Two of these links per clamp, 4,000 a year, join a roller shaft to the pin of a swinging arm in an air-driven toggle. From the shaft's centre as datum, the pin lies 41.375 mm away; the shaft has a 22.4 mm seat and the pin a 17 mm seat, both pressed in permanently, and the shaft's finished 22.225 mm raceway must first pass through unmarked. Measured from the clamp's mid-plane, collars on shaft and pin end at 6.5 mm and a roller begins at 12.7 mm. A shoulder on the neighbouring coupling comes within 20.5 mm of the shaft's centre, and the arm leaves a radius of 19 mm about the pin. Each link takes 21.8 kN in compression when the clamp is locked.

A flat plate suits a straight push between two centres. The room between collar and roller is 6.2 mm, so the link is 6 mm thick and clears the roller by 0.2 mm.

Its round ends are 34.9 mm wide. That leaves 3 mm to the coupling's shoulder, 1.5 mm to the arm, and 6.3 mm of wall beside the larger hole. The pin's hole is loaded hardest. Its chamfers leave 5.2 mm to bear on: 21.8 kN / (17 × 5.2 mm) = 247 MPa. C45 hardened to 47 HRC carries this and grips the press fits.

The outline is laser cut, with the holes cut small and finished together, since their distance sets the toggle. They end at 22.365 and 16.965 mm, a 0.035 mm press on each seat. The larger still passes over the raceway with 0.14 mm to spare. Chamfers of 0.4 mm lead the shaft and pin in. The faces are ground after hardening, and only then are the holes finished, since quenching shifts their sizes and distance.

The part in CadQuery (millimetres):

```python
"""Link.

The shaft's centre is at X = Y = 0, and the pin's lies along +X. Z = 0 is a face of the link,
not the clamp's mid-plane; the face against the collars lies 6.5 mm from that plane.
Both faces are alike, so either may go inward.
"""

import cadquery as cq

HOLE_CHAMFER = 0.4
CRANK = 41.275  # from the pivot that the arm swings on to the pin; the pivot lies as far to the side of the shaft's path
PRESS = 0.035
WEDGE = 0.1  # extra length: 0.07 takes up play, and the rest presses the locked arm against a fixed stop in the clamp
LINK_L, LINK_W, LINK_T = CRANK + WEDGE, 34.9, 6
PIN_SEAT = 17
SHAFT_SEAT = 22.4
LINK_HOLES = [(0, SHAFT_SEAT - PRESS), (LINK_L, PIN_SEAT - PRESS)]

link = (
    cq.Workplane("XY")
    .center(LINK_L / 2, 0)
    .slot2D(LINK_L + LINK_W, LINK_W)
    .extrude(LINK_T)
)
for x, d in LINK_HOLES:
    link = link.faces(">Z").workplane(origin=(x, 0, LINK_T)).hole(d)

# the holes' rims are the only full circles
link = link.edges("%CIRCLE").filter(lambda e: e.IsClosed()).chamfer(HOLE_CHAMFER)

result = link
```
